A robot's upper body stands on a column of two steel tubes. This part joins the tubes to the deck of the base and must let the column be taken off and put back in the same place. Datum: the middle between the tubes, x across, y to the rear.

- Tubes: 30 mm square, S235, centred at x ±80, y 0, permanently joined to this part.
- Deck: 6 mm aluminium, with M6 nuts at x ±40 and ±110, y ±45, and two 6 mm dowels standing up at x ±112, y 0.
- A cable trunk rises through a 40 mm hole in the deck at the datum and needs a grommet here.
- Room: 76 mm to the rear, 138 mm to each side, where screw heads stand on the deck.
- Worst load: 125 Nm, tipping the column backward.
- Indoor use, 150 a year.

The tubes are S235 and are welded on, so the foot is S235 as well: a flat plate, cut with its bolt holes and powder coated with the finished column.

It measures 250 x 120 x 6 mm, which takes in all eight bolts and stays clear of its neighbours. Tipping presses the plate down along one row of bolts and pulls on the other row, 90 mm away: 125 Nm / 0.09 m = 1,390 N. The plate bends over the 30 mm between tube and bolts. Even if only the 30 mm strip beside each tube works, that is 1,390 x 30 / 360 mm³ = 116 MPa, against a yield of 235.

The bolt holes are 6.6 mm. The dowel holes are cut small and reamed to 6.1 mm last, in a jig, after welding and coating: the welds draw the plate, and 0.06 mm of powder all round would leave only 5.98 mm. So the column drops over its dowels and still returns to its place. The middle hole is 40 mm, for the grommet.

CAD program (CadQuery, mm):

```python
"""Column foot."""

import cadquery as cq

CLEAR = {3: 3.4, 4: 4.5, 5: 5.5, 6: 6.6}  # clearance holes, ISO 273 medium


def grid(xs, ys):
    return [(x, y) for x in xs for y in ys]


WAY_D = 40  # cable ways, with bushings
FOOT_SIZE = (250, 120, 6)
FOOT_HOLES = grid((-110, -40, 40, 110), (45, -45))
FOOT_DOWELS = grid((112, -112), (0,))

DOWEL_D = 6

result = (
    cq.Workplane("XY")
    .box(*FOOT_SIZE, centered=(True, True, False))
    .edges("|Z")
    .fillet(10)
    .faces(">Z")
    .workplane(origin=(0, 0, 0))
    .pushPoints(FOOT_HOLES)
    .hole(CLEAR[6])
    .pushPoints([(0, 0)])
    .hole(WAY_D)
    .pushPoints(FOOT_DOWELS)
    .hole(DOWEL_D + 0.1)
)
```
